A battery cart's two main beams end where its rear power compartment begins. This part joins the two and closes off the compartment.

Datum: cart centreline, 40 mm above the floor.
- Main beams: 203 × 178 mm tube, 6.35 mm wall, centred 758.4 mm either side and 91.6 mm up. They butt on the front face and are otherwise closed.
- Compartment floor: lies on the top edge, 396 mm up, and is 2,120 mm wide.
- Upright webs meet the rear face 854 mm either side.
- Behind each beam, two flat 12.7 mm gussets meet the rear face, in line with the beam's top and bottom walls, and lead these into the web.
- Each drive wheel stands 500 mm off centre and 400 mm behind, and pushes up with 40 kN.
- A hose and a cable loom pass through 250 mm either side, at the beams' mid-height, in grommets for 50 mm holes.
- Indoors.
- 5 a year.

The part has to carry wheel load from 500 mm off centre out to beams at 758 mm, so a flat plate standing on edge is enough. If one wheel's whole 40 kN came this way, bending would be 40,000 × 258 / (12.7 × 396² / 6) = 31 MPa.

The wheel also stands 400 mm behind the plate, which makes 40 kN × 0.4 m = 16 kN m at its beam. A flat plate alone would bend under that, so the gussets and webs lead it straight through to the beam's walls. If the top and bottom walls took it all, each would carry 16,000,000 / 171 = 94 kN, or 94,000 / (203 × 6.35) = 73 MPa through the plate. S355 bears that easily.

The plate is 12.7 mm S355, 2,120 × 396 mm, cut from sheet with no bends. That thickness gives the beams, webs and floor a solid face to weld to.

Two 50 mm holes take the grommets. They sit at the beams' mid-height but well inboard, away from the beam joints.

Two 6.6 mm holes lie on the beams' centres. They hold the plate down while its cut edges are broken, and later let air out of the beams as these are welded shut. Once the beams are on, the holes are hidden from the front.

The part in OpenSCAD (millimetres):

```openscad
// Bulkhead, drawn lying flat: x runs across the cart, y up from the datum and z forward from the rear face.

$fn = 96;

T10 = 9.53;
T13 = 12.7;
T19 = 19.05;
CLAMP_HOLE = 6.6;
SKIRT_Z = 40;
CHASSIS_Z = 230;
CHASSIS_X = 1060;
BEAM_W = 203.2;
BEAM_H = 177.8;
BEAM_Z = CHASSIS_Z - T10 - BEAM_H / 2;
BOX_IN = 860;
// holes for the hose's and the cable loom's grommets
DUCT_D = 50;
HOSE_X = -250;
WIRE_X = 250;
BULKHEAD_CLAMPS = [for (s = [-1, 1]) [s * (BOX_IN - BEAM_W / 2), BEAM_Z - SKIRT_Z]];  // they also vent the main beams
BAY_Z = 455;
BAY_H = BAY_Z - T19 - SKIRT_Z;
eps = 0.1;

module holes(diameter, places = [[0, 0]]) {
    for (place = places)
        translate([place[0], place[1], -eps])
            cylinder(d = diameter, h = T13 + 2 * eps);
}

difference() {
    translate([-CHASSIS_X, 0, 0])
        cube([2 * CHASSIS_X, BAY_H, T13]);
    holes(DUCT_D, [for (x = [HOSE_X, WIRE_X]) [x, BEAM_Z - SKIRT_Z]]);
    holes(CLAMP_HOLE, BULKHEAD_CLAMPS);
}
```
